People near a warehouse robot should see at a glance whether its black wheels are turning. Each wheel's ABS cap is to carry a bright mark, off centre.

- The cap's face is flat from 38 to 77 mm radius, then slopes back 1.5 mm to its edge at 81 mm.
- Two 3 mm holes lie on one radius, 48 and 70 mm from the centre, through a wall 2.5 mm thick.
- The mark must stay within the cap's edge and stand out no more than 3 mm, as racks pass close by.
- It must not come off or turn when brushed, and must keep its colour through years of indoor use.
- Needed: 4,000 a year.

A painted mark would scuff, so the tab is a separate moulding in orange ABS, coloured right through. ABS also bonds well to the cap, which is ABS too.

It is a slot shape, 40 × 19 mm, with its length along the radius. That fills the flat face and makes the turning plain to see. The outer end reaches 79 mm radius, so its last 2 mm stand over the slope and aren't bonded.

The tab is 2 mm thick, with 3° of draft on its sides and a 1 mm radius round the top, so that little catches on it. Two 2.9 mm pegs, 22 mm apart, enter the cap's holes. They set the tab's place and stop it from turning while the glue on its flat back holds it. They are 2.5 mm long and end flush with the inside of the wall.

The part in CadQuery (millimetres):

```python
"""Cap tab. The origin is on its back, midway between the pegs and 59 mm from the wheel's centre; y lies along the radius, z points outward."""

import cadquery as cq

BOTH = (1, -1)
CAP_T = 2.5
BADGE_L = 40
BADGE_W = 19
BADGE_T = 2
BADGE_PEGS = 22


def rounds(d, z0, z1, points=((0, 0),), plane="XY"):
    """Cylinders square to the plane, one at each point."""
    return cq.Workplane(plane).workplane(offset=z0).pushPoints(points).circle(d / 2).extrude(z1 - z0)


def make_cap_tab():
    tab = (
        cq.Workplane("XY")
        .slot2D(BADGE_L, BADGE_W, 90)
        .extrude(BADGE_T, taper=3)
        .faces(">Z")
        .edges()
        .fillet(1)
    )
    return tab.union(rounds(2.9, -CAP_T, 0, [(0, k * BADGE_PEGS / 2) for k in BOTH]))


result = make_cap_tab()
```
